We need a wearing floor for a slide that pushes a punch. It lies in a steel channel 178 mm long and 100.5 mm wide. Datum: the middle of the channel's floor.

The slide is hardened, ground steel, 96 mm wide and 166 mm long. Its underside runs 6 mm above the floor, and its centre line lies 2.25 mm to one side of the datum. Drawn back, it covers -52 to +114 mm along the channel; pushed forward, -90 to +76 mm. A 4 mm adjusting strip stands beside it on the same surface. The channel has M5 threads on its centre line at -69 and +69 mm.

The slide weighs 4 kg, and the push of 4.5 kN acts 6 mm off the line of the cut. Oil comes from a hand can. The room is dry, with some plastic dust. Two channels face opposite ways and should take the same piece. Four a year.

Hardened steel sliding on hand-fed oil wants a softer partner that tolerates a dry spell, so the liner is phosphor bronze, milled from plate and ground to 6 mm. Load is light: the offset push tips the slide with only 4,500 x 0.006 = 27 N·m.

It measures 178 x 100.1 mm, which leaves 0.2 mm at each wall and carries the adjusting strip as well as the slide.

Three cross grooves, 4 mm wide and 0.6 mm deep, hold the oil. They lie within 32 mm of the middle and are 86 mm long, so the slide covers them at both ends of its stroke and dust can't settle in them.

Two countersunk M5 screws hold the liner, their seats 0.5 mm below the surface so that the slide never touches a head. The piece is symmetrical and fits either channel.

CAD program (FreeCAD, mm):

```python
"""Long liner."""

import FreeCAD as App
import Part
from FreeCAD import Vector

PLATE_T = 24
WAY_WALL = 18
LINER_T, LINER_GAP, OIL_W, OIL_DEPTH = 6, 0.2, 4, 0.6
GIB_T = 4
GIB_GAP = 0.5
GIB_ROOM = GIB_T + GIB_GAP
FLANGE_W = 7

half = 90  # half the outside width of the channel
way_l = 178
gap = half - PLATE_T
flange = gap - WAY_WALL
body = flange - FLANGE_W

CLEARANCE = {4: 4.5, 5: 5.5, 6: 6.6, 8: 9, 10: 11}
SIDES = (-1, 1)


def cutter(size, depth, sunk):
    """The room that one hole takes, under z = 0."""
    r = CLEARANCE[size] / 2
    mouth = 2.24 * size + 2 * sunk  # across the countersink
    sink = mouth / 2 - r
    shank = Part.makeCylinder(r, depth, Vector(0, 0, -depth))
    return shank.fuse(Part.makeCone(r, mouth / 2, sink, Vector(0, 0, -sink)))


def oil_groove(x):
    r = OIL_W / 2
    z = LINER_T - OIL_DEPTH
    a, b = Vector(x + r, -body, z), Vector(x + r, body, z)
    c, d = Vector(x - r, body, z), Vector(x - r, -body, z)
    outline = Part.Wire([
        Part.LineSegment(a, b).toShape(),
        Part.Arc(b, Vector(x, body + r, z), c).toShape(),
        Part.LineSegment(c, d).toShape(),
        Part.Arc(d, Vector(x, -body - r, z), a).toShape(),
    ])
    return Part.Face(outline).extrude(Vector(0, 0, OIL_DEPTH))


liner_screws = [s * (way_l / 2 - 20) for s in SIDES]
oil_grooves = [s * way_l / 6 for s in (-1, 0, 1)]
liner_half = flange + GIB_ROOM / 2 - LINER_GAP

strip = Part.makeBox(way_l, 2 * liner_half, LINER_T, Vector(-way_l / 2, -liner_half, 0))
for x in oil_grooves:
    strip = strip.cut(oil_groove(x))

room = cutter(5, LINER_T, sunk=0.5)
for x in liner_screws:
    strip = strip.cut(room.translated(Vector(x, 0, LINER_T)))

result = strip
Part.show(result)
```
